Each robot wrist has two drive trains, and each needs one of these gears on the tail of its pinion shaft: 3,000 a year. The shaft end is plain, hardened and 16 mm in diameter. The driving gear has 30 teeth of module 2 at 20°, is 12 mm wide, and turns 54 mm away. The two trains lie one behind the other with only 3 mm between their gears. The harder-worked shaft takes 25 N m continuously and 67 N m at peak, reversing all the time, at up to 1,000 rpm in oil. Any play at this joint shows up at the tool. We have no way to grind teeth.

A key or a set screw would add play, and the fit worked out below holds without a hub. The gear is therefore a plain disc 12 mm wide, held by interference alone. The centre distance gives it 24 teeth.

Its bore is ground to 15.96 mm. On a 16 mm shaft that makes about 220 MPa of pressure, and 11 mm of contact at a friction of 0.15 carries about 147 N m, twice the peak. Warming the gear to 180 °C, which the hardened case stands, opens the bore by only 0.03 mm, so a press does the rest.

16MnCr5 is hobbed, case-hardened, and lapped in place of tooth grinding. At 25 N m the tooth force is 25 / 0.024 = 1,040 N and the flanks bear about 750 MPa, which is moderate for a hardened case.

CAD program (FreeCAD, mm):

```python
"""Transfer gear."""

import math
import FreeCAD as App
import Part
from FreeCAD import Vector

LEAD_IN = 0.5

MODULE, BACKLASH = 2, 0.04  # each gear's teeth are so much thinner
TRANSFER_TEETH = 24
TRANSFER_WIDTH = 12
TRANSFER_BORE = 15.96


def turn(corners):
    """Revolves a profile."""
    points = [Vector(r, 0, h) for r, h in corners]
    face = Part.Face(Part.makePolygon(points + points[:1]))
    return face.revolve(Vector(0, 0, 0), Vector(0, 0, 1), 360)


def half_tooth(module, teeth, radius, backlash):
    """Half the angle that a 20 degree involute tooth takes up at that radius."""
    pressure = math.radians(20)
    roll = math.acos(min(1, module * teeth / 2 * math.cos(pressure) / radius))
    return (math.pi / 2 - backlash / module) / teeth + math.tan(pressure) - pressure - math.tan(roll) + roll


def spur_teeth(teeth):
    """The outline of a spur gear, with a tooth on +x."""
    pitch_r = MODULE * teeth / 2
    root, tip = pitch_r - 1.25 * MODULE, pitch_r + MODULE + 0.2
    start = max(pitch_r * math.cos(math.radians(20)), root)
    flank = [(r, half_tooth(MODULE, teeth, r, BACKLASH)) for r in (start, pitch_r, tip)]
    runs = [[(r, 2 * math.pi * k / teeth + side * a) for r, a in flank[::-side]] for k in range(teeth) for side in (-1, 1)]

    def at(r, a):
        return Vector(r * math.cos(a), r * math.sin(a), 0)

    edges = []
    for k, (run, following) in enumerate(zip(runs, runs[1:] + runs[:1])):
        edges.append(Part.Arc(*(at(*p) for p in run)).toShape())
        link = [run[-1], *([(root, run[-1][1]), (root, following[0][1])] if k % 2 and start > root else []), following[0]]
        edges += [Part.LineSegment(at(*a), at(*b)).toShape() for a, b in zip(link, link[1:])]
    return Part.Face(Part.Wire(edges))


def cut_teeth(blank, teeth):
    outline = spur_teeth(teeth).translated(Vector(0, 0, -60))
    return blank.common(outline.extrude(Vector(0, 0, 120)))


def transfer_blank(teeth):
    """The blank's profile, with a lead-in chamfer on each corner."""
    bore, tip = TRANSFER_BORE / 2, teeth + MODULE
    return [
        (bore + LEAD_IN, 0),
        (tip - LEAD_IN, 0),
        (tip, LEAD_IN),
        (tip, TRANSFER_WIDTH - LEAD_IN),
        (tip - LEAD_IN, TRANSFER_WIDTH),
        (bore + LEAD_IN, TRANSFER_WIDTH),
        (bore, TRANSFER_WIDTH - LEAD_IN),
        (bore, LEAD_IN),
    ]


teeth = TRANSFER_TEETH

# The seam of the turned blank lies in a gap between two teeth
blank = turn(transfer_blank(teeth)).rotated(Vector(0, 0, 0), Vector(0, 0, 1), 180 / teeth)
gear = cut_teeth(blank, teeth)

result = gear
Part.show(result)
```
